Cover for the battery opening of a handheld pipette, 8,000 a year. One finger opens it without tools, at about 10 N.

- Datum: x from the opening's head-end edge, y back from the grip's front surface, in mm.
- Opening: 94 long, reaching y 9.5 on both flanks, inner corners R5. The head-end edge slopes 5.5 over that depth.
- Outside: continues the body, 32 wide and 29.4 at the waist, with rounded front edges.
- Head end: a pocket 8.4 wide runs under the body's edge from x -0.2 to -4, behind y 1.4.
- Far end: a ledge starts at x 98.6 with its inner face at y 4.6, in a finger recess 17 wide. Free room behind it ends at x 99.5 and y 13.
- Battery well: side walls 28.2 apart; a 1.2 thick rib on each side at x 66.
- Battery pack: front face at y 2.4; spring contacts at its head end press it against the well's far end. It must not rattle.
- Wiped with water or isopropanol.

One end hooks in and the other snaps, so the cover needs no loose fastener. It is injection moulded in PC-ABS, which can flex at the latch, with a 1.8 mm skin.

- **Tongue:** 8 mm wide and 1.4 mm thick, it reaches 1.6 mm under the body's edge. The cover swings in about it.
- **Latch:** only 13 mm of depth is free, so the spring is a U, about 16 mm wide. Both legs and the crown share the bending. The free leg is 1.05 mm thick and its barb overlaps the ledge by 0.8 mm. I estimate 1.5% strain when it is pressed, close to the limit and still to be tested.
- **Lugs:** two lugs enter the well beside its ribs. They centre the cover and, with less than 0.1 mm to spare, keep it from shifting toward the head end.
- **Pack:** two low ribs end 0.1 mm from the pack and keep it down.
- **Gaps:** 0.3 mm at the head end, 0.7 mm at the latch.
- **Skin:** fifteen cross grooves, 0.4 mm deep, leave 1.4 mm.

The barb's catching face looks to the front, so the mould forms it without a slide.

The part in FreeCAD (millimetres):

```python
"""Battery cover. X runs from the pipette's head end, so the brief's x 0 is 77 here; y is the brief's, and z runs across from the middle."""

import math
import FreeCAD as App
import Part
from FreeCAD import Vector

LENGTH = 180
DEPTH = 43
HEAD_W = 33
GRIP_W = 32
REAR_R = 11
WALL, DRAFT, RIB_DRAFT = 1.8, 1, 0.6
SEAM = 20.5
ROWS = [  # x, half width, front, and the front corner's depth and width
    *[(x, HEAD_W / 2, -30, 17, 9) for x in range(-3, 50, 6)],
    (50, HEAD_W / 2, -29, 17, 9), (54, HEAD_W / 2, -27.5, 17, 9), (57, HEAD_W / 2, -25.5, 17, 9.5), (60, HEAD_W / 2, -22.5, 17, 10),
    (63, HEAD_W / 2, -18.5, 17, 10), (65.5, HEAD_W / 2, -14, 16.5, 10), (67.5, 16.4, -9.5, 15.5, 10), (69, 16.1, -6, 14, 10),
    (71.5, 15.7, -3, 12.5, 10), (75, 15.2, -1, 11, 10), (79, 14.9, -0.1, 10, 10), (83, 14.7, 0, 10, 10), (87, 14.7, 0, 10, 10),
    (91, 15, 0, 10, 10), (95, 15.4, 0, 10, 10), (99, 15.9, 0, 10, 10), (103, GRIP_W / 2, 0, 10, 10)]
SIDES = (1, -1)
COVER_X, COVER_SLANT, COVER_END, COVER_Y, COVER_R, COVER_GAP, END_GAP = 77, 5.5, 171, 9.5, 5, 0.3, 0.7
GROOVES, GROOVE_X, GROOVE_PITCH, GROOVE_W, GROOVE_DEEP, GROOVE_Y = 15, 106.5, 3.9, 2.7, 0.4, 6.8
LATCH_W = 16
CATCH_X = 175.6
CATCH_Y = 4.6
LATCH_Y = 12.5
BARB = 0.8
TONGUE_X = 75.2
TONGUE_W = 8
TONGUE_Y = 1.5
TONGUE_T = 1.4
CELL_D = 10.7
FLOOR_Y = 13.1
WELL_W = 28.2
WELL_RIBS = (120, 143)


def tan(degrees):
    return math.tan(math.radians(degrees))


def across(points, width=50, radius=0):
    """A side profile (x, y), drawn out across the body, with its corners at the highest y rounded."""
    corners = [Vector(x, y, -width / 2) for x, y in points]
    solid = Part.Face(Part.makePolygon(corners + corners[:1])).extrude(Vector(0, 0, width))
    if radius:
        top = max(y for x, y in points)
        edges = [e for e in solid.Edges if e.CenterOfMass.y > top - 1e-4 and abs(e.CenterOfMass.z) < 1e-4]
        solid = solid.makeFillet(radius, edges)
    return solid


def rib(x0, x1, z, width, tip, root, draft=RIB_DRAFT):
    """A block along Y that has its sizes at the tip and grows toward its root, which lies at the lower y."""
    grow = (tip - root) * tan(draft)
    z0, z1 = z - width / 2, z + width / 2
    return Part.makeWedge(x0 - grow, root, z0 - grow, z0, x0, x1 + grow, tip, z1 + grow, z1, x1)


def bezier(points):
    """A round corner."""
    curve = Part.BezierCurve()
    curve.setPoles(points)
    curve.setWeight(2, 0.71)
    return curve.toShape()


def section(x, half, front, deep, wide, rear, radius):
    """The outline across the body: round corners, and sides that lean in from the seam."""
    edges, widest = [], SEAM + 0.1
    for s in SIDES:
        def point(y, inward=0):
            return Vector(x, y, s * (half - tan(DRAFT) * abs(y - widest) - inward))
        a = [point(front, wide), point(front), point(front + deep)]
        b = [point(rear - radius), point(rear), point(rear, radius)]
        side = [bezier(a), Part.makeLine(a[2], point(widest)), Part.makeLine(point(widest), b[0]), bezier(b)]
        end = b[2] if s > 0 else a[0]
        edges += side[::s] + [Part.makeLine(end, Vector(x, end.y, -end.z))]
    return Part.Wire(edges)


def hull(under=0):
    """The body's skin, or the surface that lies so far under it."""
    wires = []
    for k, (x, half, front, deep, wide) in enumerate(ROWS):
        a, b = ROWS[max(k - 1, 0)], ROWS[min(k + 1, len(ROWS) - 1)]
        slope = math.atan2(b[2] - a[2], b[0] - a[0])
        radius = REAR_R + 2 * half - GRIP_W  # keeps the back's edge straight past the waist
        wires.append(section(x - under * math.sin(slope), half - under, front + under * math.cos(slope), deep - under, wide - under, DEPTH - under, radius - under))
    loft = Part.makeLoft(wires, True, False, False, 8)
    return loft.fuse(Part.Face(wires[-1]).extrude(Vector(LENGTH + 2 - ROWS[-1][0], 0, 0)))


def cover_zone(gap=0, end_gap=0):
    """All that lies on the cover's side of its joint."""
    end = COVER_END - end_gap
    return across([(COVER_X - COVER_SLANT + gap, -COVER_Y), (end + 0.5, -COVER_Y), (end - 0.3, COVER_Y),
                   (COVER_X + COVER_SLANT + gap, COVER_Y)], 50, COVER_R)


LATCH_X = COVER_END + 0.2  # inner face of the latch's fixed leg


def latch_gap():
    """The room between the legs of the cover's U-spring."""
    return across([(LATCH_X - 0.1, -2), (LATCH_X + 2.9, -2), (LATCH_X + 2.7, LATCH_Y - 1.2), (LATCH_X + 0.4, LATCH_Y - 1.2)],
                  2 * LATCH_W, 0.9)


def groove(x):
    """A slot across the body with a round end."""
    r = GROOVE_W / 2
    a, b = Vector(x - r, GROOVE_Y - r, -GRIP_W), Vector(x + r, GROOVE_Y - r, -GRIP_W)
    c, d = Vector(x + r, -GROOVE_Y, -GRIP_W), Vector(x - r, -GROOVE_Y, -GRIP_W)
    arc = Part.Arc(a, Vector(x, GROOVE_Y, -GRIP_W), b).toShape()
    wire = Part.Wire([arc, Part.makeLine(b, c), Part.makeLine(c, d), Part.makeLine(d, a)])
    return Part.Face(wire).extrude(Vector(0, 0, 2 * GRIP_W))


grooves = Part.makeCompound([groove(GROOVE_X + k * GROOVE_PITCH) for k in range(GROOVES)])
grooves = grooves.cut(hull(GROOVE_DEEP))

latch = across([(LATCH_X - 1.35, 0.3), (CATCH_X - 0.45, 0.3), (CATCH_X + 0.05, CATCH_Y + 0.15), (CATCH_X + BARB, CATCH_Y + 0.35), (CATCH_X + BARB, CATCH_Y + 0.85),
                (CATCH_X - 0.55, CATCH_Y + 3.3), (CATCH_X - 0.7, LATCH_Y), (LATCH_X - 0.8, LATCH_Y)], 2 * LATCH_W, 1.9)
latch = latch.common(rib(COVER_END - 3, LENGTH, 0, LATCH_W - 0.3, LATCH_Y + 1, 0))
latch = latch.cut(latch_gap())

cover = hull().common(cover_zone(COVER_GAP, END_GAP))
cover = cover.cut(hull(WALL))
cover = cover.cut(grooves)
cover = cover.fuse(latch)
mid_wall = hull(WALL / 2)
for s in SIDES:  # lugs that centre the cover in the well; the latch presses them against its ribs
    lug = rib(WELL_RIBS[1] + 1.3, WELL_RIBS[1] + 3.3, s * (WELL_W / 2 - 0.65), 1.2, COVER_Y + 2, 0)
    cover = cover.fuse(lug.common(mid_wall))
for x in WELL_RIBS:  # hold the pack down
    cover = cover.fuse(rib(x, x + 1.2, 0, CELL_D - 2, FLOOR_Y - CELL_D - 0.1, 1))
cover = cover.fuse(across([(TONGUE_X, TONGUE_Y), (COVER_X + 0.1, TONGUE_Y), (COVER_X + 0.1, -0.1), (COVER_X + 2.7, 0.5),
                           (COVER_X + 2.7, TONGUE_Y + TONGUE_T), (TONGUE_X, TONGUE_Y + TONGUE_T)], TONGUE_W))

result = cover.removeSplitter()
Part.show(result)
```
